Mortar sticks to a ribbed rubber belt as it turns round its end roller. We want it peeled off there and led onto a sloping trowel plate.

The piece is held under the plate's rear edge. Measured back from the plate's pivot, that edge is at 228 mm, and a row of M5 studs at 172 mm points down at 0, ±140 and ±280 mm from the middle. Under their nuts a steel strip of 610 x 40 x 2 mm clamps the piece. A channel under the plate begins at 138 mm. In the working position the belt's crown stands 250 mm back, 6 mm below the plane of the plate's underside. That is over the tops of its ribs, which are 3 mm high and run along it as well as across. Walls on both sides are 632 mm apart. The belt is 500 mm wide, and beside it fixed shelves, 0.5 mm below its crown, carry its face on to them.

The belt runs at about 50 mm/s, and the plate swings away from it at the end of each climb. Wet, alkaline, gritty. 300 a year, and it will be a spare part.

It has to touch a moving belt without wearing it and stand wet cement, so I use EPDM sheet. A steel-rule die cuts outline and holes in one stroke, which keeps a wearing part cheap.

The gap sets the thickness: 6 mm of rubber just lies on the belt's crown. The sheet runs from 152 to 256 mm behind the pivot. That puts its edge 6 mm past the crown and 28 mm beyond the plate, so the free edge can give when a stone passes. It rides on the ribs and does not reach between them: there 3 mm of mortar stays on the belt and goes round with it, and has to be washed out before it sets. The front edge leaves 20 mm of rubber ahead of the studs and 14 mm to the channel.

At 631 mm wide it has 0.5 mm to each wall, so little mortar gets by. Five 7 mm holes drop over the studs with 1 mm of play each way, which is more than that gap, so centre the sheet before the nuts are tightened. Where it still brushes a wall, the soft edge gives.

The part in build123d (millimetres):

```python
"""Scraper. While the trowel lays, it lies on belt and shelves and peels the mortar off them"""

from build123d import *

FROM_END = (Align.MIN, Align.CENTER)
TROUGH_IN = 316
TROWEL_HALF = TROUGH_IN - 1
SCRAPER_X0 = -256
SCRAPER_X1 = -152
SCRAPER_T = 6
SCRAPER_STUD_X = -172
SCRAPER_STUD_YS = (-280, -140, 0, 140, 280)

with BuildPart() as blade:
    with BuildSketch():
        with Locations((SCRAPER_X0, 0)):
            RectangleRounded(SCRAPER_X1 - SCRAPER_X0, 2 * TROWEL_HALF + 1, 2, align=FROM_END)
        with Locations(*[(SCRAPER_STUD_X, y) for y in SCRAPER_STUD_YS]):
            Circle(3.5, mode=Mode.SUBTRACT)
    extrude(amount=SCRAPER_T)

result = blade.part
```
